An air cylinder beside a furnace thermocouple moves it in and out by 150 mm. The two run parallel, 55 mm apart. A link has to join their outer ends.

- The thermocouple has an M12 x 1 thread, 12 mm long, under a 19 mm hexagon that seats on the link's outer face.
- The cylinder's rod ends in an M10 x 1.25 thread. A lock nut, 17 mm across flats, bears on the link's inner face, and 17 mm of thread remain beyond it.
- At full insertion, fixed screw heads lie 8 mm inward of that inner face.
- If the thermocouple jams, the cylinder pushes or pulls with 295 N.
- It works in the open air of a workshop, beside a water-cooled furnace wall.
- Nine a year.

A flat link with two threaded holes does the whole job: 12 mm thick, 28 mm wide, with round ends and its holes 55 mm apart. Nothing stands below its inner face, so the 8 mm to the fixed screw heads stays free.

The 12 mm thickness uses the thermocouple's full thread and lets the rod's thread stand out by 5 mm. The width gives the 19 mm hexagon, 22 mm over its corners, a complete seat.

A jam bends the link, because push and resistance are 55 mm apart. The weakest section is across the M12 hole, where 16 mm of width remain: 295 N x 55 mm / (16 x 12² / 6) = 42 MPa. That is well within what 304 bears.

The outline is cut by laser from plate and the two holes are tapped. Threading both ends straight into the link saves a nut on the thermocouple, and the rod's own lock nut secures the other end.

The model, in build123d:

```python
"""Probe yoke."""

from build123d import *

AIR_ROD = 10
PROBE_OFFSET = 55
PROBE_YOKE_T = 12
LOW = (Align.CENTER, Align.CENTER, Align.MIN)


def bores(d, z0, z1, points=((0, 0),)):
    with Locations(*[(*p, min(z0, z1)) for p in points]):
        Cylinder(d / 2, abs(z1 - z0), align=LOW, mode=Mode.SUBTRACT)


def probe_link(w, t):
    with BuildPart() as piece:
        with BuildSketch():
            SlotCenterPoint((PROBE_OFFSET / 2, 0), (0, 0), w)
        extrude(amount=t)
    return piece.part


with BuildPart() as piece:
    add(probe_link(28, PROBE_YOKE_T))
    bores(12, 0, PROBE_YOKE_T)
    bores(AIR_ROD, 0, PROBE_YOKE_T, [(PROBE_OFFSET, 0)])

result = piece.part
```
